Two upright steel plates, each 9.5 mm thick and 164 mm wide, meet along a vertical edge and open at 30 degrees, and this part has to keep them from folding. A hose fitting in the middle of the outer plate, 82 mm from the shared edge, is dragged with up to 2 kN; the part lies level with the outer plate's lower edge, under water, where silt and water must not stay trapped in the corner. Each crawler has one, 40 a year.

The hose tries to swing the outer plate about the shared edge with 2 kN x 82 mm = 164 N m. A flat wedge between the plates stops that in its own plane, where it is stiffest. It is laser-cut from 9.53 mm S355 like its neighbours, so the welds join equal thicknesses. It reaches from 20 to 158 mm along both plates: the far end stops 6 short of the plates' edges to leave room for the weld, and there the load is only about 1 kN. The near tip is cut off, since it would be too thin to weld well, and the gap it leaves lets water and silt run out of the corner.

The part in CadQuery (millimetres):

```python
"""Outlet gusset. It fills the wedge between the two upright plates; its cut-off tip lets water out."""

import math
import cadquery as cq

HEAVY = 9.53
OUTLET_YAW = 30  # the angle at which the two plates open


def polar(r, degrees, about=(0, 0)):
    return (about[0] + r * math.cos(math.radians(degrees)), about[1] + r * math.sin(math.radians(degrees)))


OUTLET_GUSSET = (20, 158)

result = (
    cq.Workplane("XY")
    .polyline([(r, 0) for r in OUTLET_GUSSET] + [polar(r, OUTLET_YAW) for r in OUTLET_GUSSET[::-1]])
    .close()
    .extrude(HEAVY)
)
```
